- Carries a drone's flight controller across the round service hatch in the top of its hub.
- The hatch is 140 mm across, in a flat 3 mm plate. Four M3 threads surround it, at 76 mm fore and aft and 14 mm left and right of its centre.
- The controller weighs 70 g and measures 66 x 44 mm. It sits centrally on a 60 x 38 mm adhesive damping pad.
- Two round antennas stand on the same plate; their near edges are 83 mm fore and aft of the centre.
- It must come off with a hand tool, as the board under the hatch is serviced through the opening.
- Dry, under a canopy, with rotor vibration. 200 a year.

A flat strip is enough, since the hatch's rim and the controller's seat are parallel. I laser-cut it from 2 mm 6061 and anodise it.

It is 164 mm long, which spans the hatch and leaves 1 mm to each antenna. The 44 mm width matches the controller, so the whole pad is supported. Four 3.4 mm holes fall on the given threads. Taking out four screws frees the bridge and opens the full hatch.

Beyond each end of the controller I cut a 28 x 24 mm window with 5 mm corners. The two windows remove about 7 g and leave 10 mm rails on both sides. They start 4 mm outside the controller, so none of its seat is lost.

The part in build123d (millimetres):

```python
"""Avionics bridge. Carries the flight controller over the hatch."""

from build123d import *

CLEAR = {3: 3.4, 4: 4.5}
BRIDGE, BRIDGE_PITCH = (164, 44, 2), (152, 28)
PILOT_BOX = (66, 44, 17)
BOTH = (-1, 1)
BRIDGE_HOLES = [(i * BRIDGE_PITCH[0] / 2, j * BRIDGE_PITCH[1] / 2) for i in BOTH for j in BOTH]

with BuildPart() as bridge:
    with BuildSketch():
        RectangleRounded(*BRIDGE[:2], 4)
        with Locations(*BRIDGE_HOLES):
            Circle(CLEAR[3] / 2, mode=Mode.SUBTRACT)
        with GridLocations(PILOT_BOX[0] + 36, 0, 2, 1):
            RectangleRounded(28, 24, 5, mode=Mode.SUBTRACT)
    extrude(amount=BRIDGE[2])

result = bridge.part
```
